Each rear wheel of a delivery robot has a magnetic ring of 52 mm diameter on its axle, and a read head that counts its poles. This part holds the head, 25 g in mass, on the suspension arm. The arm is a 30 mm square steel tube whose outer face lies 186 mm from the robot's centre line, with its underside 30 mm above the axle. The head hangs from a level face 34 mm above the axle, 36 mm behind it, by two M4 screws from above at 200 and 211 mm from the centre line. Its air gap to the ring must be set to 1.5 mm; it works from 0.5 to 2.5. Beyond 212 mm the turning wheel leaves only a radius of 75 mm free about the axle. 50 a year, in road splash.

The head weighs next to nothing, so stiffness and adjustment matter, not strength. A flat tab of 3 mm S235, laser cut and welded by one edge to the arm's side, does both without a bend. It is 24 mm wide and reaches 32 mm out, which is 7 mm past the outer screw and well inside the wheel's free space.

Welding can shift the tab by a millimetre or so, as much as the gap allows. The two screws therefore pass through slots, 8.5 x 4.5 mm, that run fore and aft, straight toward the ring. They give 2 mm either way. Two slots side by side don't keep the head square, since each screw slides by itself: with 0.5 mm of play on a pitch of 11 mm, the head can turn by about 17 degrees. So a brass strip 1.5 mm thick is laid across the ring's full width, and the head is pressed flat against it while the screws are tightened. That sets gap and angle together.

The tab's underside sits 4 mm above the bottom of the arm, on the flat of the tube and clear of its rounded corner. The outer corners are rounded to 4 mm, and the tab is powder coated with the arm.

The part in build123d (millimetres):

```python
"""Reader tab. The origin is on the arm's outer face, 36 behind the axle and level with the tab's underside; X runs fore and aft, Y outward, Z up."""

import math
from build123d import *

ARM = 30
ARM_Y = 171
READER_SCREW_YS = (200, 211)
READER_TRAVEL = 2  # either way in its slots, to set the air gap of 1.5
CLEAR = {3: 3.4, 4: 4.5, 5: 5.5, 6: 6.6, 8: 9, 10: 11}
CUT = Mode.SUBTRACT


def level(z):
    """The x-y plane at a height."""
    return Plane.XY.offset(z)


def outline(*corners):
    """A face through corners (x, y), or (x, y, r) where they are rounded."""
    points, ends = [Vector(c[0], c[1]) for c in corners], []
    for k, corner in enumerate(corners):
        at = points[k]
        back, on = (points[k - 1] - at).normalized(), (points[(k + 1) % len(points)] - at).normalized()
        r, half = corner[2] if len(corner) > 2 else 0, math.radians(back.get_angle(on)) / 2
        ends.append((at + back * (r / math.tan(half)), at + (back + on).normalized() * (r / math.sin(half) - r), at + on * (r / math.tan(half))) if r else (at,))
    edges = []
    for k, end in enumerate(ends):
        if len(end) == 3:
            edges.append(Edge.make_three_point_arc(*end))
        if (ends[(k + 1) % len(ends)][0] - end[-1]).length > 1e-6:
            edges.append(Edge.make_line(end[-1], ends[(k + 1) % len(ends)][0]))
    return Face(Wire(edges))


def patch(x0, x1, y0, y1, r=0):
    return outline((x0, y0, r), (x1, y0, r), (x1, y1, r), (x0, y1, r))


def prism(plane, face, amount, mode=Mode.ADD):
    extrude(plane * face, abs(amount), dir=plane.z_dir * math.copysign(1, amount), mode=mode)


def slot(length, w, x=0):
    return patch(x - length / 2, x + length / 2, -w / 2, w / 2, w / 2)


y = ARM_Y + ARM / 2
with BuildPart() as tab:
    prism(level(0), outline((-12, 0), (12, 0), (12, READER_SCREW_YS[1] + 7 - y, 4), (-12, READER_SCREW_YS[1] + 7 - y, 4)), 3)
    for screw_y in READER_SCREW_YS:
        prism(level(0), Pos(0, screw_y - y) * slot(CLEAR[4] + 2 * READER_TRAVEL, CLEAR[4]), 3, CUT)

result = tab.part
```
